This is the lower front cover of a cabinet that houses a compressor; 40,000 a year. With the side covers off, it must come away without tools.

Heights are from the floor, widths from the centre plane, depths forward of the middle. The cover stands in a groove at height 82, 8 deep, with its face 138.5 forward and leaning back 3.5°. The groove's inner wall ends at ±100; beyond that, the base behind the cover is flat at 82, but for a caster's well under each partition's opening, 26 across and 15 deep, with the caster's nut in it. Above it a control panel begins at 338; a tongue on that hangs 5 mm lower, 3.3 behind the face. The side covers' edges stand at ±136 and can overlap what lies under them.

Inside, two upright partitions at ±130 keep warm air in the compressor's bay. They are cut away below about 150 to 170, from 100 forward to the cover, and this cover has to close those openings. A nameplate of 258 × 36 × 0.5 goes on the face at height 312. It must be self-extinguishing.

No tools means no screws, so the neighbours hold the cover. Its foot stands in the groove, lips 6 mm wide go under the side covers, and the tongue backs the top edge. Once the side covers are off, the top tilts forward and the cover lifts out. A 0.6 mm gap under the control panel leaves room for that.

It is an injection moulding in ABS V0, 3 mm thick, which gives the lips, ribs and label seat in one shot.

Two ribs, 2 mm thick and 91 high, reach back from the face to 97 forward of the middle. They pass just inside the partitions and overlap them by 3 mm, which closes the openings without a tight fit. Below them the casters' wells still let some air past: about 2 cm² each beside the nut, against the 26 cm² that each rib shuts. A plug of self-extinguishing foam in each well would stop that. The nameplate's seat is 0.7 deep, so the film's edge lies below the surface and is less easily picked off.

The part in CadQuery (millimetres):

```python
"""Front panel."""

from math import cos, radians, sin, tan
import cadquery as cq

RIGHT = (1, 0, 0)
BACK = (0, 1, 0)
SIDES = (-1, 1)
WALL = 3
RIB_DRAFT = 0.6
PLAY = 0.3
SEAM_X = 136
SEAM_Z = 338
LIP = 6
FOOT_Y, LEAN = 138, 3.5
NAMEPLATE = (258, 36)
NAMEPLATE_Z = 312
LABEL_DEPTH = 0.7
DECK = 82
BASE_TOP = 90
BASE_Y = 171
FRAME_X = 130
ARCH = (-100, 170)


def slope_of(angle):
    return tan(radians(angle))


def half_depth(z):
    return FOOT_Y - (z - BASE_TOP) * slope_of(LEAN)


def layer(outer, inner, half_width):
    """A leaning slab between two depths under the cabinet's front; its ends have draft toward the front."""
    z0, z1 = DECK, SEAM_Z - 2 * PLAY
    near, far = (inset / cos(radians(LEAN)) for inset in (outer, inner))
    narrow = half_width - BASE_Y * slope_of(RIB_DRAFT)
    plan = (
        cq.Workplane("XY")
        .polyline([(-narrow, -BASE_Y), (narrow, -BASE_Y), (half_width, 0), (-half_width, 0)])
        .close()
        .extrude(SEAM_Z + 1)
    )
    return (
        cq.Workplane("YZ")
        .polyline([
            (near - half_depth(z0), z0),
            (far - half_depth(z0), z0),
            (far - half_depth(z1), z1),
            (near - half_depth(z1), z1),
        ])
        .close()
        .extrude(half_width + 1, both=True)
        .intersect(plan)
    )


# front wall, with lips that go under the side panels
skin = (
    layer(0, 2 * WALL + PLAY, SEAM_X)
    .union(layer(WALL + PLAY, 2 * WALL + PLAY, SEAM_X + LIP))
    .cut(layer(WALL, 3 * WALL, SEAM_X - WALL))
)

# ribs that shut the openings in the partitions
ribs = (
    cq.Workplane(cq.Plane((0, -FOOT_Y, (DECK + ARCH[1]) / 2 + 2), RIGHT, BACK))
    .pushPoints([(s * (FRAME_X - 2.5), 0) for s in SIDES])
    .rect(2, ARCH[1] - DECK + 3)
    .extrude(FOOT_Y + ARCH[0] + 3, taper=RIB_DRAFT)
    .intersect(layer(WALL / 2, 60, SEAM_X))
)

# nameplate recess
name_seat = cq.Plane(
    (0, -half_depth(NAMEPLATE_Z), NAMEPLATE_Z),
    RIGHT,
    (0, -cos(radians(LEAN)), sin(radians(LEAN))),
)
recess = (
    cq.Workplane(name_seat)
    .workplane(offset=-LABEL_DEPTH)
    .placeSketch(cq.Sketch().rect(NAMEPLATE[0] + 1, NAMEPLATE[1] + 1).vertices().fillet(1))
    .extrude(LABEL_DEPTH + 1)
)

result = skin.union(ribs).cut(recess)
```
